- The middle one of three concentric shafts in a robot's forearm; takes the wrist-bend drive from a belt pulley to the wrist.
- Datum: the pulley's rear face; distances run forward.
- Pulley, 0 to 28 mm: 31.75 mm bore with two flats 30 mm apart.
- Ball bearing 31.75 × 57.15 mm, 28 to 40.7 mm. Pulley and bearing must stay together on this part.
- Steady bearing, 31.75 mm bore, at 725 to 729 mm; this part slides into it from behind.
- Tube around it: 37.85 mm bore, narrowed to 33.45 mm from 915 to 1,005 mm. Shaft inside it: 17.4 mm.
- The inner shaft's bearing, 23 mm outside and 4 mm wide, sits inside this part from 923 mm.
- Spline end: shoulder at 1,056.5 mm, spigot 23.53 × 32 mm.
- 13 N m at peak, 2,900 rpm; 1,000 a year.

Torque hardly loads a tube of this size: 13 N m gives 3 MPa at its thinnest full section. Straightness, stiffness and the seats decide. I take 42CrMo4 tube drawn to order, 32 mm outside and 22.75 mm inside, saw it to 1,060.5 mm and grind the outside to 31.71 mm. Drawn tube may come 0.15 mm under size, which still leaves 0.14 mm to grind off. It then slides through both bearings without a step.

Between its bearings it spans 690 mm. As a pinned beam it whirls at about 10,000 rpm, far above use.

At the rear, two flats 29.92 mm apart and 32 mm long drive the pulley. Two retaining-ring grooves, 30.8 mm across, shut pulley and bearing in between them.

Inside, the 22.75 mm bore opens to 23.02 mm from 923 mm on, which leaves a small shoulder for the inner bearing. The last 34 mm is ground to 23.5 mm, so that the spline end presses in with 0.03 mm. Bearing and spline end both enter from the front.

The model, in CadQuery:

```python
"""A5 drive tube, the middle shaft. It runs forward along +z from its rear end at z = 0, which lies 4 mm behind the brief's datum."""

import cadquery as cq

FIT = 0.04
CLOSE_FIT = 0.02  # play of the inner shaft's bearing in its seat, filled with retaining compound
A5_CROSS = 910.5  # where the wrist's cross shaft meets this tube's axis
MITRE_TOE = 22
MITRE_END = 53
MIDDLE_D = 31.75
MIDDLE_BORE = 22.75
FLAT = 1
CIRCLIP_FLOOR, CIRCLIP_T = 30.8, 0.8
CLIP_END = 4  # from a shaft's end to its hub
END_FLOAT = 2  # the long shafts are held at the rear, and slide in splines at the front
A5_BELT_X = -215
A4_BELT_X = -190
R20_X = A4_BELT_X + 3
MIDDLE_X = (A5_BELT_X - CLIP_END, A5_CROSS - MITRE_TOE - END_FLOAT)
A6_STEADY_X = 708
SLIDING = 0.04
R20 = (31.75, 39, 57.15, 12.7)
B6703 = (17, 19.5, 23, 4)

GEAR_SEAT = MITRE_END - MITRE_TOE
deep, long = 0.2, 1.5  # the leads are deep and long
A5_END_SEAT = 23.5
SPIGOT_L = 32
END_NECK = 14

start = MIDDLE_X[0]
length = MIDDLE_X[1] - GEAR_SEAT - END_NECK - start
first = R20_X - start  # length of the driving flats
steady = A6_STEADY_X - start
spigot = length - SPIGOT_L - 2

d = MIDDLE_D - SLIDING
r = d / 2
bore_r = MIDDLE_BORE / 2
steady_r = (B6703[2] + CLOSE_FIT) / 2
seat_r = A5_END_SEAT / 2
flat_r = (round(d) - 2 * FIT) / 2 - FLAT  # how far the flats lie from the axis

# The half section (radius, z)
tube = (
    cq.Workplane("XZ")
    .polyline([
        # The outer side, with lead-ins
        (r - deep, 0),
        (r, long),
        (r, length - long),
        (r - deep, length),
        # The inner side: a lead-in, and the seats of the inner shaft's bearing and the spline end
        (seat_r, length),
        (seat_r, spigot),
        (steady_r, spigot),
        (steady_r, steady),
        (bore_r, steady),
        (bore_r, 2),
        (bore_r + 0.4, 0),
    ])
    .close()
    .revolve(360, (0, 0), (0, 1))
)

# The circlips' grooves
for z in (CLIP_END - CIRCLIP_T - 0.1, R20_X + R20[3] - start):
    groove = (
        cq.Workplane("XY", origin=(0, 0, z))
        .circle(r + 1)
        .circle(CIRCLIP_FLOOR / 2)
        .extrude(CIRCLIP_T + 0.1)
    )
    tube = tube.cut(groove)

# Two driving flats
flats = (
    cq.Workplane("XY")
    .rarray(1, 2 * flat_r + d, 1, 2)
    .rect(2 * d, d)
    .extrude(first)
)

result = tube.cut(flats)
```
